- Fits the lower end of a scooter's sliding stem tube, so that it runs quietly inside the outer tube.
- Sliding tube: 23 mm outside, with a channel 10.2 mm wide along its front. A rack in the channel ends 12 mm above the foot, its corners 11.4 mm from the axis; its end must be kept from lifting out.
- Outer tube: 27 mm bore, plain 6061-T6 aluminium.
- Travel 120 mm, dry, with some grit and damp.
- With the bar raised and pushed by 200 N, the foot presses sideways with about 265 N.
- Below the sliding tube's foot there is 40 mm of room.
- Yearly need: 60,000.

A foot that slides dry on plain aluminium calls for acetal. I make it a cup, 26.7 mm across at the mouth, which leaves 0.3 mm of play in the outer tube. It is 17 mm high inside, so 265 N spreads over about 450 mm², only 0.6 MPa.

The bore is 23.2 mm at the floor and opens slightly toward the mouth for the core. It slips over the tube and reaches 5 mm past the end of the rack, which it keeps in its channel. The floor is 2.5 mm thick, with a bevelled edge that helps the foot into the outer tube.

A cross hole 8 mm above the floor takes a 4 x 26 mm pin through plug and tube. The pin needs no head or glue: once inside the 27 mm bore it can't come out. A 4.12 mm hole in the plug would leave the pin loose, though, free to slide endways until its steel end rubs on the outer tube, which rattles and scores the bore. The plug's hole is therefore 3.9 mm, so that it grips the pin; pressed in centrally, the pin lies about 0.25 mm below the surface at each end.

The part in CadQuery (millimetres):

```python
"""Stop plug. Guides the inner tube's foot."""

import cadquery as cq

OUTER_D = 30
INNER_D = 23
TUBE_WALL = 1.5
PLUG_FLOOR = 2.5
PLUG_H = 17
PLUG_PIN_Z = 8
PLUG_PIN_D = 4

r, bore = OUTER_D / 2 - TUBE_WALL - 0.15, INNER_D / 2 + 0.1

pin_hole = (
    cq.Workplane("YZ", origin=(0, 0, PLUG_PIN_Z))
    .circle(PLUG_PIN_D / 2 - 0.05)  # grips the pin
    .extrude(15, both=True)
)

plug = (
    cq.Workplane("XZ")
    .polyline([
        (0, -PLUG_FLOOR),
        (r - 1, -PLUG_FLOOR),
        (r - 0.18, -1.5),
        (r, PLUG_H),
        (bore + 0.17, PLUG_H),
        (bore, 0),
        (0, 0),
    ])
    .close()
    .revolve(360, (0, 0, 0), (0, 1, 0))
    .cut(pin_hole)
)

result = plug
```
